Two of these fingers swing, 15° out and 5° in, in a 10 mm slot of an air gripper, each on a 3.97 mm shaft, and carry the user's jaws on M4 screws 14.3 and 23.3 mm ahead of the shaft axis, on a face 4 mm inward of it. From the same axis, a drive roller 4.96 mm in diameter and 2.55 mm long works 10 to 10.35 mm inward with up to 98 N; it lies just above the middle plane, and the opposite finger's roller just below it on the same pin. A second roller, 7 mm in diameter and 4.8 mm long, turns on a 3.5 × 9.8 mm pin 4.5 mm behind and 6 mm outward and takes 71 N, while a 9.9 mm rod moves along the centre line 10 mm inward. The air is damp, and 12,000 are needed a year.

Jaw bar, hub, flared heel and thin arm in one piece would waste much bar, so at this number it is an investment casting. Stainless 420 resists the damp and hardens for the rolling contacts. Sides, arm, slots and holes are machined, and the fits are ground after hardening.

The arm is 2.4 mm thick and starts 0.1 mm above the middle plane. The same piece turned over therefore passes its partner.

Its slot is 5.0 mm wide, with a 5.2 mm round end as run-out for the grinding wheel. Beside that end, 98 N × 3 mm bends a cheek 2.25 × 2.4 mm to about 145 MPa.

The heel is forked 5 mm wide for its roller. Its cheeks have a 3 mm radius, so the roller stands 0.5 mm proud. The pin hole is 3.49 mm, a light press.

The body is 9.92 mm thick to slide in the slot, and a scallop in the inner face clears the rod.

The model, in build123d:

```python
"""Finger."""

import math
from build123d import *

M4 = (4, 0.7, 3.3)
HOLE_CHAMFER = 0.3  # lead-in of holes, slots and pins
DRILL_POINT = 140
BODY_L = 55
BODY_W = 42
OVERALL_L = 79
SHAFT_X = 4.5
SHAFT_HOLE = 4
FINGER_L = OVERALL_L - BODY_L + SHAFT_X
FINGER_T, FINGER_W, FINGER_CHAMFER = 8, 9.92, 0.4
JAW_HOLE_FIRST, JAW_HOLE_PITCH = 5.2, 9  # M4, for the user's jaws
HUB_R, SCALLOP_X, SCALLOP_R = 3.5, -5, 3  # the scallop clears the rod's fork
HEEL_START, HEEL_BLEND, HEEL_R = -4.5, 3, 3
ROLLER_X, ROLLER_Y = 4.5, -6  # the side roller's place on the heel
HEEL_SLOT_W, HEEL_SLOT_R, HEEL_SLOT_GAP = 5, 10, 0.4
ARM_W, ARM_L, ARM_BLEND, ARM_TIP, ARM_TIP_L = 9, 14.5, 2, 1.3, 2
ARM_LOW, ARM_HIGH = 0.1, 2.5  # the arms pass each other, one above and one below the middle
ARM_ROOT = 0.5  # radius where the arm's faces meet the hub
ARM_SLOT_W = 5  # the centre roller runs in it, 10 to 10.35 from the shaft
ARM_SLOT_END, ARM_SLOT_Y = 5.2, 8.7  # its round end is wider, and is the run-out of the ground flanks
NEEDLE_ROLLER_HOLE = 3.49  # a light press through the heel; the slot's cheeks cover both its ends
SIDE_ROLLER_D = 7


def slope(angle):
    return math.tan(math.radians(angle))


JAW_HOLES = [-FINGER_L + JAW_HOLE_FIRST + k * JAW_HOLE_PITCH for k in range(2)]
SCALLOP_END = SCALLOP_X - math.sqrt(SCALLOP_R**2 - (SCALLOP_R - FINGER_T / 2 + HUB_R) ** 2)
HEEL_SLOT_AT = Vector(ROLLER_X, ROLLER_Y) + Vector(ROLLER_X, ROLLER_Y).normalized() * (HEEL_SLOT_R - SIDE_ROLLER_D / 2 - HEEL_SLOT_GAP)


def turned(points):
    """A closed half section (r, z), to be revolved about z."""
    with BuildSketch(Plane.XZ) as section:
        Polygon(*points, align=None)
    return section.sketch


def hole_tool(*steps):
    """What a stepped hole takes away below z = 0. Steps are (diameter, depth, drilled); a drilled one ends in the drill's point."""
    radii = [d / 2 for d, _, _ in steps] + [0]
    points = [(0, 0), (radii[0] + HOLE_CHAMFER, 0), (radii[0], -HOLE_CHAMFER)]
    for (_, depth, drilled), r, next_r in zip(steps, radii, radii[1:]):
        points += [(r, -depth), (next_r, -depth - drilled * (r - next_r) / slope(DRILL_POINT / 2))]
    with BuildPart() as tool:
        revolve(turned(points), Axis.Z)
    return tool.part


def facing(at, normal):
    """A place on a face, with z out of the metal."""
    return Plane(origin=at, z_dir=normal).location


def hub_tangent():
    """Where the finger's straight back leaves the hub, and its direction toward the heel."""
    roller = Vector(ROLLER_X, ROLLER_Y)
    normal = roller.normalized().rotate(Axis.Z, math.degrees(math.acos((HUB_R - HEEL_R) / roller.length)))
    return normal * HUB_R, normal.rotate(Axis.Z, -90)


def finger_outline():
    """Jaw, hub and heel: the part of a finger that fills the slot. The shaft is the origin, the gripping face looks to +y."""
    half, roller = FINGER_T / 2, Vector(ROLLER_X, ROLLER_Y)
    reach = roller - Vector(HEEL_START, -half)
    flare = roller + reach.normalized().rotate(Axis.Z, -90 - math.degrees(math.asin(HEEL_R / reach.length))) * HEEL_R
    back = hub_tangent()[0].normalized()
    with BuildSketch() as outline:
        with BuildLine():
            Polyline((SCALLOP_END, half), (-FINGER_L, half), (-FINGER_L, -half), (HEEL_START, -half), flare)
            ThreePointArc(flare, roller + roller.normalized() * HEEL_R, roller + back * HEEL_R)
            Line(roller + back * HEEL_R, back * HUB_R)
            RadiusArc(back * HUB_R, (0, HUB_R), -HUB_R)
            Line((0, HUB_R), (SCALLOP_X, HUB_R))
            RadiusArc((SCALLOP_X, HUB_R), (SCALLOP_END, half), SCALLOP_R)
        make_face()
        fillet(outline.vertices().sort_by_distance((HEEL_START, -half, 0))[0], HEEL_BLEND)
    return outline.sketch


def arm_outline():
    """A finger's inner arm, before it is slotted."""
    half, face = ARM_W / 2, FINGER_T / 2
    with BuildSketch() as outline:
        Polygon((-FINGER_T, 0), (0, ROLLER_Y / 2), (half, ROLLER_Y / 2), (half, ARM_L - ARM_TIP_L), (half - ARM_TIP, ARM_L), (ARM_TIP - half, ARM_L),
                (-half, ARM_L - ARM_TIP_L), (-half, face), (-FINGER_T, face), align=None)
        fillet(outline.vertices().sort_by_distance((-half, face, 0))[0], ARM_BLEND)
    return outline.sketch


def finger_arm():
    """The arm's plate, with a radius along both its roots."""
    with BuildPart() as room:  # what is milled away round the hub, on either side of the arm
        with BuildSketch():
            Rectangle(OVERALL_L, BODY_W)
            add(finger_outline(), mode=Mode.SUBTRACT)
        extrude(amount=FINGER_W / 2, both=True)
        fillet([edge for face in room.faces().filter_by(Axis.Z) for edge in face.inner_wires()[0].edges()], ARM_ROOT)
    with BuildPart() as arm:
        extrude(Plane.XY.offset(ARM_LOW - ARM_ROOT) * arm_outline(), ARM_HIGH - ARM_LOW + 2 * ARM_ROOT)
        with Locations((0, 0, ARM_HIGH + FINGER_W / 2), (0, 0, ARM_LOW - FINGER_W / 2)):
            add(room.part, mode=Mode.SUBTRACT)
    return arm.part


def tip_corners():
    """What the chamfers on the tip's upright edges take away."""
    with BuildSketch() as corners:
        with Locations(*[(-FINGER_L, side * (FINGER_T / 2 + 1 - FINGER_CHAMFER)) for side in (-1, 1)]):
            RegularPolygon(1, 4)
    return corners.sketch


half, arm = ARM_SLOT_W / 2, finger_arm()
jaw_thread = hole_tool((M4[0], FINGER_T / 2, False))
with BuildPart() as finger:
    extrude(finger_outline(), FINGER_W / 2, both=True)
    chamfer(finger.faces().filter_by(Axis.Z).edges(), FINGER_CHAMFER)
    extrude(tip_corners(), FINGER_W, both=True, mode=Mode.SUBTRACT)
    add(arm)
    with BuildSketch():  # the slot for the centre roller, with a lead-in
        with Locations((0, ARM_SLOT_Y)):
            Circle(ARM_SLOT_END / 2)
        Polygon((-half, ARM_SLOT_Y), (half, ARM_SLOT_Y), (half, ARM_L - HOLE_CHAMFER), (half + HOLE_CHAMFER, ARM_L),
                (-half - HOLE_CHAMFER, ARM_L), (-half, ARM_L - HOLE_CHAMFER), align=None)
    extrude(amount=FINGER_W, mode=Mode.SUBTRACT)
    with Locations(HEEL_SLOT_AT):
        Cylinder(HEEL_SLOT_R, HEEL_SLOT_W, mode=Mode.SUBTRACT)
    for side in (-1, 1):
        with Locations(facing((0, 0, side * FINGER_W / 2), (0, 0, side))):
            CounterSinkHole(SHAFT_HOLE / 2, SHAFT_HOLE / 2 + HOLE_CHAMFER, FINGER_W / 2, 90)
        with Locations(facing((ROLLER_X, ROLLER_Y, side * FINGER_W / 2), (0, 0, side))):
            CounterSinkHole(NEEDLE_ROLLER_HOLE / 2, NEEDLE_ROLLER_HOLE / 2 + HOLE_CHAMFER, FINGER_W / 2, 90)
        with Locations(*[facing((x, side * FINGER_T / 2, 0), (0, side, 0)) for x in JAW_HOLES]):
            add(jaw_thread, mode=Mode.SUBTRACT)

result = finger.part
```
